A servo motor's rotor has magnets glued round a laminated core and a fibre band wound over them. One ring at each end of the core finishes the rotor and offers metal that can be drilled away for balancing.

Measured from the core's end face, on the shaft axis:
- shaft seat Ø50.05, ground to ±0.01;
- at one end a Ø56 shaft collar stands 10 mm from the core, and the ring sets that distance; a fillet of 0.6 mm radius joins collar and seat;
- core Ø90, magnets out to Ø97.4;
- the band, Ø97.4 inside, laps 4 mm onto the ring;
- stator bore Ø100.

The ring must not carry flux from magnet to magnet. It turns at 2,000 rpm and gets as hot as 120 °C. Both ends use the same piece. Yearly need: 4,000.

Ordinary steel against the magnets' ends would short their flux, so the ring is austenitic stainless. Grade 303 turns well from hollow bar.

- The bore is 50 mm, 0.05 mm tight on the shaft. At 120 °C the ring outgrows the shaft by about 50 × 100 × 5×10⁻⁶ = 0.025 mm, so half the fit remains, and the band helps to hold it. The bore must be held to ±0.01 mm: with the shaft's own ±0.01 mm, at least 0.03 mm of fit is then left cold and 0.005 mm hot. A bore to H7 could come loose when hot.
- A rim of Ø97.3 x 5 mm covers the magnets' ends. It is 0.1 mm under their diameter, so the band runs onto it without a step up, and its width takes the 4 mm lap.
- A Ø62 hub brings the length to 10 mm, which fills the distance to the collar.
- The rim's open face, from Ø62 outward, is where balancing holes are drilled. One of Ø8 x 4 mm, cut flat-bottomed with an end mill, removes 1.6 g and leaves 1 mm of rim. A twist drill's point would reach 2.4 mm deeper, through the rim and into the core or the magnets.
- Edges are broken by 0.5 mm. At the bore that is too little: the ring would ride on the collar's 0.6 mm fillet and stand about 0.01 mm off the collar, more if the fillet comes out large. Both edges of the bore are therefore broken by 1 mm, which clears a fillet of up to 1 mm radius.

CAD program (CadQuery, mm):

```python
"""Balance ring."""

import cadquery as cq

LEAD_IN = 0.5
CORE_D = 90
CORE_BORE = 50
MAGNET_T = 3.7
RING_D, RING_T, RING_HUB_D, RING_L = CORE_D + 2 * MAGNET_T - 0.1, 5, 62, 10
RING_BORE_EDGE = 1  # clears the 0.6 fillet at the foot of the shaft's collar


def balance_ring_corners():
    """Half the section of the ring: corners (r, z)."""
    bore, hub, rim, e = CORE_BORE / 2, RING_HUB_D / 2, RING_D / 2, LEAD_IN
    return [(bore + RING_BORE_EDGE, 0), (rim - e, 0), (rim, e), (rim, RING_T - e), (rim - e, RING_T), (hub, RING_T), (hub, RING_L - e),
            (hub - e, RING_L), (bore + RING_BORE_EDGE, RING_L), (bore, RING_L - RING_BORE_EDGE), (bore, RING_BORE_EDGE)]


result = cq.Workplane("XZ").polyline(balance_ring_corners()).close().revolve(360, (0, 0), (0, 1))
```
